Each wheel of a pipe crawler turns on a fixed axle that stands out from the hull's side. Distances are from the hull's face.

- Hull wall: aluminium, 13 mm thick, dry inside. It must not be pierced. A 12 mm fine thread (M12 x 1), 9.5 mm deep, is provided.
- Wheel bearings 10 x 22 x 6: inner rings from 18.5 to 24.5 and from 33.5 to 39.5, with a loose spacer between.
- A lip seal for a 14 mm shaft sits from 12.5 to 17.5 and goes on over the axle's outer end.
- Outside the second bearing come a washer, 10 mm thick with an 8.2 hole, and an M8 lock nut, 9.2 high.
- 500 N across the axle at 45.5 mm, when the crawler is set down hard.
- Grit and sewage reach the seal.
- 120 a year.

A blind thread needs no seal, so the axle screws in. It is turned from 19 mm hexagon bar of 420 stainless, and 6 mm of the hexagon stay as spanner grip and as a wide seat on the hull. The M12 stud is 8.5 mm long and stays clear of the thread's end.

The load bends the stud's relief groove, 10.4 mm across, with 500 × 45.5 = 22,750 N mm. That is 206 MPa if the seat took nothing. The journal begins at 18.5 mm and sees 13,500 N mm, or 138 MPa.

Grit under a seal's lip cuts soft steel, so the 14 mm land is induction hardened to 50 HRC and ground. A slim cone at its end lets the lip ride up. Journal and threads stay soft and tough. The journal is 9.98 mm, so still inner rings slide on by hand. It ends at 39 mm, 0.5 mm inside the outer bearing's face, so the nut clamps the rings and not the axle.

The part in build123d (millimetres):

```python
"""Stub axle. The hexagon seats on the hull at z = 0; beyond it come the seal's land, the bearings' journal and the nut's thread."""

from build123d import *

WIDTH = 72
CLAD_T = 0.5
HALF = WIDTH / 2 - CLAD_T
THREAD_TIP, RELIEF = 0.8, 2  # chamfer and relief groove of turned threads
LEAD_IN, EDGE = 0.5, 0.3  # chamfers of seats, and of small parts
SPROCKET_T = 2.5
WHEEL_X, CARRIER_T = 53.5, 3.5  # the face of a wheel's inner boss, and the flange between it and its sprocket
SPROCKET_X = WHEEL_X - CARRIER_T - SPROCKET_T
BEARING, LIP_SEAL, SEAL_GAP = (10, 22, 6), (14, 22, 5), 1  # 6900; the seals run on lands of 50 HRC, ground
CARRIER_L = 34
SLIDING_FIT = 0.02
SEAT_DEEP = LEAD_IN + LIP_SEAL[2] + SEAL_GAP + BEARING[2]
BEARING_XS = (SPROCKET_X + SEAT_DEEP - BEARING[2], SPROCKET_X + CARRIER_L - SEAT_DEEP)
AXLE_AF = 19
AXLE_HEXAGON = 6
AXLE_STUD = 12
AXLE_IN = 8.5
AXLE_OUT = 59.5
AXLE_SEAT, AXLE_JOURNAL = BEARING_XS[0] - HALF, BEARING_XS[1] + BEARING[2] - LEAD_IN - HALF
LIP_LEAD, LIP_LEAD_L, ROOT_R = 0.6, 1.6, 0.5  # the 20 degree cone on which a seal's lip rides up, and the radius where a hardened land meets its shoulder


def turned(*points):
    """A solid of revolution about z from the (radius, z) corners of its half section."""
    with BuildPart() as solid:
        with BuildSketch(Plane.XZ):
            Polygon(*points, align=None)
        revolve(axis=Axis.Z)
    return solid.part


stud, land, journal, r, tip = AXLE_STUD / 2, LIP_SEAL[0] / 2, (BEARING[0] - SLIDING_FIT) / 2, 8 / 2, THREAD_TIP
with BuildPart() as axle:
    add(turned((0, -AXLE_IN), (stud - tip, -AXLE_IN), (stud, tip - AXLE_IN), (stud, -RELIEF), (stud - tip, -RELIEF), (stud - tip, 0), (land, 0),
               (land, AXLE_SEAT - LIP_LEAD_L), (land - LIP_LEAD, AXLE_SEAT), (journal, AXLE_SEAT), (journal, AXLE_JOURNAL - (journal - r)),
               (r, AXLE_JOURNAL), (r, AXLE_OUT - tip), (r - tip, AXLE_OUT), (0, AXLE_OUT)))
    with BuildSketch():
        RegularPolygon(AXLE_AF / 2, 6, major_radius=False)
    extrude(amount=AXLE_HEXAGON)
    fillet(axle.edges().filter_by(GeomType.CIRCLE).filter_by_position(Axis.Z, AXLE_HEXAGON - EDGE, AXLE_HEXAGON + EDGE), ROOT_R)

result = axle.part
```
